Each end of a pool cleaner's brush tube needs a piece that centres it, runs in a bearing and takes the drive. z = 0 is the tube's end, and z runs outward.

- Tube: PVC pipe, 42.16 mm outside, 35.04 mm inside. The joint is permanent.
- A soft sleeve on the tube, 46.2 mm across, must not wander off endwise.
- Bearing: starts at z = 7, bore 13.5 mm there and 13.3 mm at z = 16. The brush needs at least 1 mm of end play.
- Drive: a hexagon bar, 7.94 mm across flats, pushed in from one side through both ends of the finished brush.
- The next part on the bar butts at z = 15.7.
- Up to 2.5 N m if the brush jams; 107 rpm.
- The tube is under water and must not trap it afterwards.
- 200,000 a year.

The tube is PVC, so a PVC plug can be solvent-cemented and becomes one with it. A spigot 18 mm long gives some 1,900 mm² of joint; at 2.5 N m the shear is under 0.1 MPa. It tapers slightly, which suits both cement and mould. But 35.04 mm is the widest bore of this 1 1/4 in pipe: its wall may be 0.5 mm thicker, which leaves 34.0 mm, and the spigot measures up to 34.9 mm. So the tube's designer is asked to have its ends bored out to 35.04 mm, 19 mm deep, before the plugs go in; the spigot is drawn for that bore.

A flange 48.2 mm across stops on the tube's end and stands 1 mm over the sleeve. The web's face lies at z = 5.8, which leaves 1.2 mm to the bearing. From it a 13 mm journal runs to z = 15.7, with about 0.4 mm of play for water and sand.

The hexagon socket goes right through and widens to both ends from z = 0. Up to the journal's bevelled tip, at least 1.6 mm of wall stays over its corners. On the inside the hub ends in a funnel: the bar comes through 262 mm of tube unseen, and has to find the far socket. The funnel centres the bar but doesn't turn it: the two sockets must line up within about 2.5°, so both plugs are cemented with a hexagon bar through them.

Two 4 mm holes in the 3 mm web would flood the tube, but they wouldn't drain it. The brush lies level: if it stops with such holes beside the bar, water stands to 2 mm below the axis, about 0.1 litre, and even with a hole at the bottom it stays 3.5 mm deep. So six slots run through web and spigot, from 10 mm off the axis to 0.5 mm past the tube's bore; then at most 1.5 mm stays, under 4 ml. They are 4 mm wide at the web's face, and widen to 4.4 mm at the spigot's end to leave the mould. The slots take 460 mm² of the joint; on the 1,440 mm² left, the shear at 2.5 N m is 0.1 MPa.

CAD program (build123d, mm):

```python
"""Brush plug."""

import math
from build123d import *

WALL = 3
DRAFT = 1
GAP = 0.3
FRAME_X = 147
BRUSH_LONG = 262
TUBE_D = 42.16
TUBE_WALL = 3.56  # the pipe's least; the tube's ends must be bored out to it
BRUSH_FLOAT = 1.2  # end play each way, for the tolerances of pipe and chassis
JOURNAL_D = 13
BRUSH_AF = 7.938
HOLDER_X = 138


def outline(points, radii=0):
    """A flat face through points, its corners rounded by one radius or by one each."""
    corners, points = [], [Vector(*p) for p in points]
    for k, radius in enumerate(radii if isinstance(radii, list) else [radii] * len(points)):
        p = points[k]
        a, b = ((points[(k + j) % len(points)] - p).normalized() for j in (-1, 1))
        half = math.radians(a.get_angle(b)) / 2
        corners.append([p + a * radius / math.tan(half), p + (a + b).normalized() * radius * (1 / math.sin(half) - 1), p + b * radius / math.tan(half)] if radius else [p])
    edges = []
    for corner, following in zip(corners, corners[1:] + corners[:1]):
        edges += [Edge.make_three_point_arc(*corner)] if corner[1:] else []
        edges.append(Edge.make_line(corner[-1], following[0]))
    face = Face(Wire(edges))
    return face if face.normal_at().Z > 0 else -face


def drawn(face, start, end, draft=DRAFT, grow=0, plane=Plane.XY):
    """A face drawn from one level of a plane to another, narrowing by the draft as it goes."""
    wire = face.outer_wire().offset_2d(grow, Kind.INTERSECTION) if grow else face.outer_wire()
    first = Face(plane.offset(start) * wire)
    way = plane.z_dir * (end - start)
    first = first if first.normal_at().dot(way) > 0 else -first
    prism = Solid.extrude(first, way)
    if not draft:
        return prism
    sides = [f for f in prism.faces() if abs(f.normal_at().dot(plane.z_dir)) < 0.5]
    return prism.draft(sides, Plane(plane.offset(start).origin, z_dir=way), draft)


def turned(points):
    """A half section (r, z), revolved about z."""
    return Solid.revolve(Plane.XZ * outline(points), 360, Axis.Z)


JOURNAL_END = FRAME_X - GAP


def hexagon(across_flats, start, end):
    """A socket for hexagon bar, widening from start."""
    with BuildSketch() as socket:
        RegularPolygon(across_flats / 2 + 0.05, 6, major_radius=False)
    return drawn(socket.face(), start, end, -0.5)


# Cemented into the tube, whose end is z = 0. Spigot, journal
bore, end, face, r = TUBE_D / 2 - TUBE_WALL, JOURNAL_END - BRUSH_LONG / 2, HOLDER_X - BRUSH_FLOAT - BRUSH_LONG / 2, JOURNAL_D / 2
slot = drawn(outline([(10, -2), (bore + 0.5, -2), (bore + 0.5, 2), (10, 2)]), face, -19, -0.5)  # drains the tube, down to its bore
with BuildPart() as part:
    add(turned([(bore - 2.4, -18), (bore - 0.7, -18), (bore - 0.25, -17), (bore - 0.08, 0), (TUBE_D / 2 + 3, 0), (TUBE_D / 2 + 2.9, 2), (TUBE_D / 2 + 1, 3), (bore + 0.3, 3), (bore - 1, face), (r + 0.05, face),
                (r - 0.03, end - 0.6), (r - 0.6, end), (0, end), (0, -4), (r - 0.1, -10), (r + 0.6, -10), (r + 0.8, face - WALL), (bore - 2.7, face - WALL)]))
    add([hexagon(BRUSH_AF, 0, end), hexagon(BRUSH_AF, 0, -10), *[slot.rotate(Axis.Z, 60 * k) for k in range(6)]], mode=Mode.SUBTRACT)

result = part.part
```
